- The floor of a small landing between the top of a stair and a platform.
- Two steel beams carry it along its sides. Each is 50 mm wide and 920 mm long; their outer faces are 900 mm apart and their tops level.
- The platform's edge runs 30 mm beyond the inner beam's outer face.
- Rail posts, 40 mm square, stand against the outer beam's outer face and must not be moved. One more post stands on the landing, over the inner beam, 60 mm from the far end.
- Load: 3 kN/m², or 1.5 kN on one spot. Under either it may sag 5 mm at most.
- No further beam between the two.
- 12 a year, indoors.

The sag limit decides this one. The plate must cross 800 mm between the beams' inner faces by itself.

I use 8 mm S235, cut by laser to 928 x 920 mm with 3 mm corner radii. It covers both beams fully, stops at the outer posts, and is welded down and painted with the stair.

On the platform's side it reaches 28 mm past the inner beam, which leaves a gap of 2 mm. Flush with the beam, it would stop 30 mm short of the platform and leave an open slot underfoot, where a heel can catch and tools can fall through.

With 1.5 kN in the middle and about half the plate's length helping, the sag is 3.9 mm and the stress 61 MPa. A 5 mm plate under the same load would sag 16 mm. The spread load is milder, with 1.8 mm.

The worst spot is the middle of an open end, as at the head of the stair, where only about a quarter of the length helps. On loose supports the plate would sag 7.8 mm there, which is too much. So it must be welded along both sides of each beam, which keeps its edges from tilting. Held fully, it sags 1.9 mm with 61 MPa; held half as firmly, 4.9 mm.

Folded edges or ribs would save weight, but for one flat piece per landing they add more work than steel saved. The plate has no holes, so the post over the inner beam is simply welded on top.

The part in FreeCAD (millimetres):

```python
"""Landing plate."""

import FreeCAD as App
import Part
from FreeCAD import Vector

STAIR_W = 800
LANDING_L = 920
LANDING_LIP = 28  # past the inner beam, to 2 from the platform's edge
STRINGER = (180, 50, 5)
TREAD = (STAIR_W, 230, 8)

half = STAIR_W / 2 + STRINGER[1]  # from the stair's middle to the beams' outer faces; the platform lies toward +X
plate = Part.makeBox(2 * half + LANDING_LIP, LANDING_L, TREAD[2], Vector(-half, -LANDING_L / 2, -TREAD[2] / 2))
corners = [e for e in plate.Edges if e.BoundBox.ZLength > TREAD[2] / 2]
result = plate.makeFillet(3, corners)
Part.show(result)
```
